- Inside a sealed instrument tube, it carries three stacked circuit boards and supports a battery above them.
- Datum: tube axis and the top of the lower cap.
- Tube bore: 139 mm.
- Cap: M4 threads at x −38, y −32, 0 and 32.
- Main board: upright, 96 x 120 mm, back at x −10, lower edge at height 7, on 8 mm standoffs. M3 fixings at y ±43, heights 12, 74 and 122. The other boards reach x 31.
- Battery plate: underside at height 133.5, M3 screws at x 0 and 25, y ±34. The battery weighs 5.3 kg; three rods to the cap share its load.
- Dry air; 20 a year.

Boards on one side, feet on the other and a deck above suggest a Z. I laser-cut it from 3 mm aluminium 5052, which bends well, and fold it twice. It needs no welds and no tooling.

The web's face is at x −18, which puts the main board at x −10 on its standoffs. The foot turns away from the boards, so its three screws can be reached. The top flange turns over them and takes the battery plate. At 96 mm wide, the foot's corners lie 66.5 mm from the axis, inside the 69.5 mm bore.

The bends have an inner radius of 4.5 mm, so the web is flat from height 7.5 to 126, and every standoff sits on flat metal. The M3 holes are tapped straight into the sheet, with six turns of thread, after bending.

CAD program (CadQuery, mm):

```python
"""Chassis."""

import cadquery as cq

CHASSIS_X, CHASSIS_W, CHASSIS_H, CHASSIS_T, CHASSIS_FOOT, CHASSIS_TOP = -18, 96, 133.5, 3, -46, 34
FOOT_SCREWS = [(-38, y) for y in (-32, 0, 32)]
DECK_SCREWS = [(x, y) for x in (0, 25) for y in (-34, 34)]
BOARD_W = 96
BOARD_H = 120
CARD_H = 58
BOARD_EDGE = 5
BOARD_Z = 7
BOARD_HOLES = [(s * (BOARD_W / 2 - BOARD_EDGE), v) for v in (BOARD_H - BOARD_EDGE, BOARD_H - CARD_H + BOARD_EDGE, BOARD_EDGE) for s in (-1, 1)]
CLEAR = {3: 3.4, 4: 4.5, 5: 5.5, 6: 6.6, 8: 9, 10: 11}

t = CHASSIS_T
inner, outer = 1.5 * t, 2.5 * t  # bend radii

chassis = (
    cq.Workplane("XZ")
    .moveTo(CHASSIS_FOOT, 0)
    .lineTo(CHASSIS_X - outer, 0)
    .tangentArcPoint((outer, outer))
    .lineTo(CHASSIS_X, CHASSIS_H - t - inner)
    .tangentArcPoint((inner, inner))
    .lineTo(CHASSIS_TOP, CHASSIS_H - t)
    .lineTo(CHASSIS_TOP, CHASSIS_H)
    .lineTo(CHASSIS_X - t + outer, CHASSIS_H)
    .tangentArcPoint((-outer, -outer))
    .lineTo(CHASSIS_X - t, t + inner)
    .tangentArcPoint((-inner, -inner))
    .lineTo(CHASSIS_FOOT, t)
    .close()
    .extrude(CHASSIS_W / 2, both=True)
)

# tapped M3 holes in the web and the deck
web_holes = cq.Workplane("YZ", origin=(CHASSIS_X, 0, BOARD_Z)).pushPoints(BOARD_HOLES).circle(3 / 2).extrude(-t)
deck_holes = cq.Workplane("XY", origin=(0, 0, CHASSIS_H)).pushPoints(DECK_SCREWS).circle(3 / 2).extrude(-t)

# M4 clearance holes in the foot
foot_holes = cq.Workplane("XY").pushPoints(FOOT_SCREWS).circle(CLEAR[4] / 2).extrude(t)

result = chassis.cut(web_holes).cut(deck_holes).cut(foot_holes)
```
